This frame stands ahead of the watertight container in a flooded submarine model. It supports the hull shell and carries the bow structure. Two a year are needed. Datum: the shaft axis, with angles from the top.

- Station x 3385, where the hull's radius is 242 mm and shrinks 0.05 mm per mm forward. The shell's screw plugs bear 16 mm below the skin.
- Shell screws: M6, square to the skin, at 76°, 85° and 172° on each side.
- Aft: three rods, 16 mm thick with M8 threads in their ends, at radius 215 mm and 90°, 180° and 270°. Undoing these must free the whole bow.
- Ahead: three rods with M10 studs at radius 140 mm and the same angles. They hold foam discs of 190 mm radius that lift with about 250 N.
- Four cables pass through the middle.
- Water must flow through freely. Fresh water.

The shell needs a true, stiff rim and the rest can be open. I laser-cut a spoked wheel from 20 mm aluminium plate, then machine the rim and anodise it.

The rim's radius is about 226 mm, the skin less 16 mm, and it is bevelled to the hull's taper so that the plugs sit flat. At 20 mm the plate is thick enough to take M6 threads 12 mm deep in its edge. The ring is 30 mm wide, and the three 9 mm holes for the aft rods lie in it. Three M8 screws from ahead hold the frame, so the bow comes away as one.

The forward rods screw into M10 threads in the spokes. These are 36 mm wide and also back the foam, which is smaller than the ring's inside. Four windows let water through, and a 54 mm hole in the hub passes the cables.

CAD program (FreeCAD, mm):

```python
"""Fore frame."""

import math
import FreeCAD as App
import Part
from FreeCAD import Vector

HULL_R = 250
STERN_X, STERN_R = 50, 26
RUN_X, RUN_POWER = 1500, 2.3
BOW_X, NOSE_X, BOW_POWERS = 2950, 3995, (2.7, 3.1)
DROOP, DROOP_POWER = 36, 8
CASING_H = 54
CASING_RISES, CASING_FALLS = (650, 1850), (4000, 2350)
CASING_SHAPE = (1, 1.05, 0.95, 0.55, 0.27, 0.1, 0.02)  # share of its height, every 10 degrees from the top
SEAM_Z = 40
SEAM_SCREW_OFF = 17
KEEL_SCREW_ANGLE = 172
FRAME_PITCH, FRAME_T = 460, 20
FRAME_X = [625 + k * FRAME_PITCH for k in range(8)]
SHELL_SCREW = 6
SHELL_TAP = 12
LAND = 16
SLEEVE_D = 42
STRINGER_ANGLES = (90, 180, 270)
STRINGER_OUTER_R = 215
STRINGER_INNER_R = 140
CLEARANCE = {2: 2.4, 2.5: 2.9, 3: 3.4, 4: 4.5, 5: 5.5, 6: 6.6, 8: 9, 10: 11}


def polar(r, angle):
    return r * math.sin(math.radians(angle)), r * math.cos(math.radians(angle))


def holes(d, spots, z0, z1):
    """Holes along Z between two heights."""
    return [Part.makeCylinder(d / 2, abs(z1 - z0), Vector(x, y, min(z0, z1))) for x, y in spots]


def bore(d, depth, *mouths, above=0):
    """Holes that go down from the mouths given, each a point and the way out."""
    return [Part.makeCylinder(d / 2, depth + above, point - out * depth, out) for point, out in mouths]


def lines(x):
    """Radius, height of the centre and height of the casing at x."""
    bow, run = max(x - BOW_X, 0) / (NOSE_X - BOW_X), max(RUN_X - x, 0) / (RUN_X - STERN_X)
    ease = lambda a, b: (1 - math.cos(math.pi * min(max((x - a) / (b - a), 0), 1))) / 2
    radius = HULL_R * (1 - bow ** BOW_POWERS[0]) ** (1 / BOW_POWERS[1]) - (HULL_R - STERN_R) * run**RUN_POWER
    return radius, -DROOP * bow**DROOP_POWER, CASING_H * ease(*CASING_RISES) * ease(*CASING_FALLS)


def skin(x, angle):
    radius, centre, casing = lines(x)
    k, t = divmod(abs((angle + 180) % 360 - 180) / 10, 1)
    a, b, c, d = (CASING_SHAPE[1], *CASING_SHAPE, *[0] * 14)[int(k):int(k) + 4]
    share = b + t * (c - a + t * (2 * a - 5 * b + 4 * c - d + t * (3 * (b - c) + d - a))) / 2
    y, z = polar(radius + casing * share, angle)
    return Vector(x, y, centre + z)


def on_hull(x, angle):
    """The point of the hull there, and the way straight out of it."""
    along = skin(x + 0.01, angle) - skin(x - 0.01, angle)
    out = along.cross(skin(x, angle + 0.5) - skin(x, angle - 0.5))
    out.normalize()
    return skin(x, angle), out


def inside(x):
    """Radius and centre height of a frame's rim at x."""
    edges = []
    for side in (1, -1):
        height = lambda at: lines(at)[1] + side * lines(at)[0]
        edges.append(height(x) - side * LAND * math.hypot(1, height(x + 0.5) - height(x - 0.5)))
    return (edges[0] - edges[1]) / 2, (edges[0] + edges[1]) / 2


def shell_screws(x, side):
    """Where the shell is screwed to the frame at x: above the seam, below it, and by the keel."""
    radius, centre, _ = lines(x)
    angles = [math.degrees(math.acos((SEAM_Z + off - centre) / radius)) for off in (SEAM_SCREW_OFF, -SEAM_SCREW_OFF)]
    return [on_hull(x, side * angle) for angle in (*angles, KEEL_SCREW_ANGLE)]


def rim_holes(x, middle):
    """Mouths of the shell screws' holes, in the coordinates of the frame whose middle lies there."""
    mouths = []
    for side in (-1, 1):
        for seat, out in shell_screws(x, side):
            point = seat - out * LAND
            mouths.append((Vector(point.y, point.z, point.x - middle), Vector(out.y, out.z, out.x)))
    return mouths


def stringer_spots(r):
    return [polar(r, angle) for angle in STRINGER_ANGLES]


def frame_disc(x, middle):
    """A plate whose rim is bevelled to the shell and tapped for its screws."""
    rims = []
    for off in (-FRAME_T / 2, FRAME_T / 2):
        radius, centre = inside(middle + off)
        rims.append(Part.Wire(Part.makeCircle(radius, Vector(0, centre, off))))
    disc = Part.makeLoft(rims, True)
    return disc.cut(bore(SHELL_SCREW, SHELL_TAP, *rim_holes(x, middle), above=1))


def spoked_frame(x):
    base = Vector(0, 0, -FRAME_T)
    window = Part.makeCylinder(196, 2 * FRAME_T, base).cut(Part.makeCylinder(50, 2 * FRAME_T, base))
    window = window.common(Part.makeBox(HULL_R, HULL_R, 2 * FRAME_T, Vector(36 / 2, 36 / 2, -FRAME_T)))
    window = window.makeFillet(12, [e for e in window.Edges if e.BoundBox.ZLength > FRAME_T])
    windows = [window.rotated(Vector(0, 0, 0), Vector(0, 0, 1), angle) for angle in (0, 90, 180, 270)]

    frame = frame_disc(x, x).cut(windows)
    frame = frame.cut(holes(SLEEVE_D + 12, [(0, 0)], -FRAME_T, FRAME_T))
    return frame.cut(holes(10, stringer_spots(STRINGER_INNER_R), -FRAME_T, FRAME_T))


part = spoked_frame(FRAME_X[6])
part = part.cut(holes(CLEARANCE[8], stringer_spots(STRINGER_OUTER_R), -FRAME_T, FRAME_T))

result = part
Part.show(result)
```
